Requirements for the end piece of a drone's right wing (x outboard from the wing's root, y aft from the root's leading edge, z from the chord plane, mm):

- It closes the open end of two wing skins at x 1,040, and goes in before the upper skin is bonded on. There the chord is 159.5, from y 88.4 to 247.9, and the aerofoil is 14% thick with 2.2% camber.
- The skins are 1.0 thick. Inside, they are free of other parts from x 1,000 outward.
- The outer surface continues the wing's without a step.
- It may reach 1,250 from the aircraft's centre plane at most. The root lies 105 out from there and the wing rises by 1.5°, so that is x 1,146 at the tip's end.
- Lift in a 3 g gust: about 11 N. It also takes knocks on the ground.
- As light as practical, because it sits farthest out.
- Rain, sun, -20 to 60 °C; painted with the wing.

The aircraft has one of these; 100 are built a year.

Strength hardly matters at 11 N; shape, weight and knocks do. I print the tip in PA12 powder, which is tough and makes a closed, doubly curved shell in one piece. Two formed halves would need a seam round the most exposed edge.

The outside starts as the wing's own section at x 1,040. It then sweeps back and curls up, and ends at x 1,145 about 38 mm above the chord plane. Its underside reaches x 1,146 there, which leaves no room for a longer tip. What the curl gains in drag is still to be measured in flight.

A lap 14 mm long lies inside the skins with 0.1 mm for glue, so the outer surfaces meet flush. It is laid in the lower skin, and the upper skin is closed over it; so small a gap is too tight to slide a printed lap into. Its wall is 1.0 mm. The tip is hollow from there out to x 1,127 with 1.1 mm walls, and the powder leaves through the open lap. Along the swept leading edge the wall thins outward, to about 0.6 mm at x 1,127; that is a narrow line, backed by the upper and lower walls that meet there. The last 18 mm is solid, which puts material where the tip meets the ground or a door frame.

CAD program (CadQuery, mm):

```python
"""Wing tip right. It is the left tip mirrored, so outboard is -x here; y and z are as in the requirements."""

import math
import cadquery as cq

GLUE = 0.1  # bond line
WALL = 1.0  # printed shells
PANEL, ROOT_CHORD, SWEEP, TAPER = 1040, 276, 0.085, 0.112
WING_THICK, WING_CAMBER, EDGE = 0.14, 0.022, 1.0  # EDGE: half the trailing edge
SKIN = 1.0
TIP = [(1064, 0.7, 4, 91, 248), (1087, 4, 14, 98, 249), (1109, 11.5, 26, 112, 252), (1127, 22, 36, 136, 257), (1139, 32, 43, 170, 262),
       (1145, 38, 47, 218, 266)]  # curled tip: x, z, lean, leading edge, trailing edge
TIP_LAP = 14  # the tip is a piece of its own
RIB_END = 0.93


def block(x0, x1, y0, y1, z0, z1):
    return cq.Workplane("XY", origin=(x0, y0, z0)).box(x1 - x0, y1 - y0, z1 - z0, centered=False)


def lofted(sections, ruled=False):
    return cq.Workplane(obj=cq.Solid.makeLoft(sections, ruled))


def foil_point(r, chord, thick, camber=0.0, depth=0.0, edge=EDGE):
    """A point of a four-digit aerofoil: r runs from -1 (trailing edge, below) by 0 (nose) to 1 (trailing edge, above)."""
    def outside(r):
        u = r * r
        half = 5 * thick * chord * (0.2969 * abs(r) - 0.126 * u - 0.3516 * u ** 2 + 0.2843 * u ** 3 - 0.1036 * u ** 4) + edge * u
        return cq.Vector(0, u * chord, 5.2 * camber * chord * u * (1 - u) * (1 - u / 2) + math.copysign(half, r))
    way = (outside(r + 1e-5) - outside(r - 1e-5)).normalized()
    return outside(r) + cq.Vector(0, way.z, -way.y) * depth


def foil(x, row, depth=0.0, to=1.0, count=28):
    """An aerofoil across x, so deep under its outside, cut off at the share to of its chord. row: leading edge, chord, thickness, camber, edge."""
    lead, chord, thick, camber, edge = row
    start, end = -math.sqrt(to), math.sqrt(to)
    points = [cq.Vector(x, lead, 0) + foil_point(start + (end - start) * k / count, chord, thick, camber, depth, edge) for k in range(count + 1)]
    outline = cq.Edge.makeSpline(points, parameters=list(range(count + 1)))
    return cq.Wire.assembleEdges([outline, cq.Edge.makeLine(outline.endPoint(), outline.startPoint())])


def wing_row(x):
    return SWEEP * x, ROOT_CHORD - TAPER * x, WING_THICK, WING_CAMBER, EDGE


def wing_body(x0, x1, depth=0.0, to=1.0):
    return lofted([foil(x, wing_row(x), depth, to) for x in (x0, x1)], ruled=True)


def tip_sections(rows, depth=0.0, to=1.0):
    rows = [(PANEL, 0, 0, wing_row(PANEL)[0], sum(wing_row(PANEL)[:2])), *rows]
    return [foil(0, (lead, trail - lead, WING_THICK * (1 - lean / 130), WING_CAMBER, EDGE), depth, to)
            .moved(cq.Location(cq.Vector(x, 0, z), cq.Vector(0, 1, 0), -lean)) for x, z, lean, lead, trail in rows]


def make_wing_tip_left():
    hollow = lofted(tip_sections(TIP[:4], WALL + 0.1, 0.88)).intersect(block(PANEL + 3, 1200, 0, 300, -30, 60))
    return (
        lofted(tip_sections(TIP))
        .union(wing_body(PANEL - TIP_LAP, PANEL + 1, SKIN + GLUE, RIB_END))
        .cut(hollow)
        .cut(wing_body(PANEL - TIP_LAP - 1, PANEL + 5, SKIN + GLUE + WALL, 0.84))
    )


part = make_wing_tip_left()

result = part.mirror("YZ")
```
